A linear axis has a fixed lid over its rails. Along each side a slit stays open for the carriage, and this part shuts it against spatter, grinding dust and fingers.

Section, measured from the centre of a groove in the lid's underside (outward, downward):
- Groove: dovetail, 3 mm at the mouth, 5 mm at the root, 2.5 mm deep.
- Rim to seal on: flat top from 4.5 to 7.5 outward, 9.5 down.
- Lid's edge: 11.5 outward.

A carriage plate with swept ends runs through the slit at up to 0.5 m/s and leaves only 2.5 mm under the lid. The seal must let it pass and close again behind it. The beam is 3480 mm long between its end blocks, and its lid has a joint halfway that must not leak. Needed: 1000 a year.

The slit has the same section over its whole length, so the seal is an extrusion, cut to 3479.5 mm. One length bridges the joint in the lid. TPU stands the rubbing of the carriage and bends back after each pass.

The foot is glued into the dovetail. It is 0.5 mm narrower and 0.3 mm lower than the groove, and its flanks have the groove's slope. At the groove's full size it would leave no room for glue or for the extruder's tolerance of about ±0.3 mm, and 3.5 m of it would jam on the way in. From it a blade 1.1 to 1.2 mm thick slopes outward and down to the rim's outer edge. It is drawn 2 mm lower than the rim, to rest there with a light preload. An extruder holds so soft a blade to about ±0.5 mm, so one drawn only 0.3 mm lower could hang 0.2 mm clear of the rim and let dust in. Measured square to the blade, the rim's edge bends it up by 1.55 mm. The foot, which can itself come out 0.3 mm too small, may sit up to 0.6 mm too high and 0.6 mm too far out, which takes 0.84 mm of that; less 0.5 mm of tolerance, about 0.2 mm of preload is left at worst. How well it closes after a night folded under the parked carriage is still to be tried.

The outward slope does two jobs. A push from outside presses the blade onto the rim instead of opening it. And the plate's swept end can lift it outward and flat, into the 2.5 mm under the lid, where a thick or upright wall would jam. Bent up by the rim, the tip ends about 9.3 mm out, 2.2 mm inside the lid's edge, so falling spatter meets the lid first.

The model, in FreeCAD:

```python
"""Lip seal. One length runs through both lids. It leans outward, so that a push from outside presses it onto the rim.
The passing carriage plate folds its blade up into the 2.5 mm under the lid; it is drawn unfolded.
x runs along the beam from its end, y outward from the beam's middle and z up from its underside; the groove's centre in the lid's underside is at y = 74.5, z = 108"""

import FreeCAD as App
import Part
from FreeCAD import Vector

BEAM_SECTION = 1740
BEAM_HEIGHT = 113
BEAM_LENGTH = 2 * BEAM_SECTION  # two sections, end to end; the lid's joint lies where they meet
FIN_Y, FIN, FIN_TOP = 80.5, 3, 98.5  # the trough's rim, which the lid overhangs
BEAM_LID = 5
BEAM_LID_PLAY = 0.25
LIP_Y, LIP, LIP_FOOT, LIP_PRESS = 74.5, 1, (3, 5, 2.5), 2  # a polyurethane lip shuts the slit between lid and rim; its dovetail's mouth, root and depth, and how far under the rim's top the blade is drawn
LIP_FOOT_PLAY = 0.5, 0.3  # the foot is this much narrower and lower than its groove, for glue and the extruder's tolerance

LID_UNDERSIDE = BEAM_HEIGHT - BEAM_LID


def lip_foot(narrower=0, lower=0):
    """The groove, or the foot that lies in it with the same slope at its flanks."""
    mouth, root, depth = LIP_FOOT
    root -= (root - mouth) * lower / depth + narrower
    mouth, depth = mouth - narrower, depth - lower
    return [(LIP_Y + y / 2, LID_UNDERSIDE + z) for y, z in ((mouth, 0), (root, depth), (-root, depth), (-mouth, 0))]


def lip_seal_section():
    y, z = FIN_Y + FIN / 2 - LIP / 2, FIN_TOP - LIP_PRESS
    corners = [*lip_foot(*LIP_FOOT_PLAY), (LIP_Y - LIP, LID_UNDERSIDE), (y, z), (y + LIP, z + LIP / 2), (LIP_Y + LIP / 2, LID_UNDERSIDE)]
    points = [Vector(BEAM_LID_PLAY, *corner) for corner in corners]
    return Part.Face(Part.makePolygon(points + points[:1]))


section = lip_seal_section()
length = BEAM_LENGTH

piece = section.extrude(Vector(length - 2 * BEAM_LID_PLAY, 0, 0))

# the two long edges at the foot's root
root_edges = [e for e in piece.Edges if e.Length > length / 2 and e.CenterOfMass.z > LID_UNDERSIDE + 1]
piece = piece.makeFillet(0.4, root_edges)

result = piece
Part.show(result)
```
